Every motor must show its ratings for as long as it runs, and fitters read them with the motor in place.

- It sits on the flat top of a bare steel stack, a free area 114 mm wide and 160 mm long made of sheet edges.
- The printed data need a field of 30 x 40 mm.
- The surface may reach about 110 °C and gets splashes of coolant and oil.
- It must not stand more than 1 mm above the stack.
- No holes may be made in the stack.
- One on each of 6,000 motors a year.

Holes are ruled out, so the plate is a self-adhesive label. Polyester film, PET, stands 110 °C, and at 0.2 mm it lies down over the sheet edges and adds almost nothing to the height.

The size follows the print: 34 x 45 mm leaves a margin of 2 mm at the sides and 2.5 mm at the ends. The corners are rounded to 2 mm, since a sharp corner is where a label starts to lift. A steel-rule die cuts it from the roll. How well the adhesive resists hot coolant has to be tested on the real stack.

CAD program (build123d, mm):

```python
"""Rating plate."""

from build123d import *

FILM, LABEL_R = 0.2, 2
RATING_PLATE = (34, 45)


def profile(points):
    """A face through corners (x, y) or (x, y, radius)."""
    with BuildSketch() as sketch:
        Polygon(*[p[:2] for p in points], align=None)
        for x, y, *radius in points:
            if radius and radius[0]:
                fillet(sketch.vertices().sort_by_distance((x, y, 0))[0], radius[0])
    return sketch.sketch


def oblong(x, y, radius=0):
    return profile([(x[0], y[0], radius), (x[1], y[0], radius), (x[1], y[1], radius), (x[0], y[1], radius)])


def centred(size, radius, grow=0):
    return oblong((-size[0] / 2 - grow, size[0] / 2 + grow), (-size[1] / 2 - grow, size[1] / 2 + grow), radius + grow)


size = RATING_PLATE

with BuildPart() as part:
    extrude(centred(size, LABEL_R), FILM, dir=(0, 0, 1))

result = part.part
```
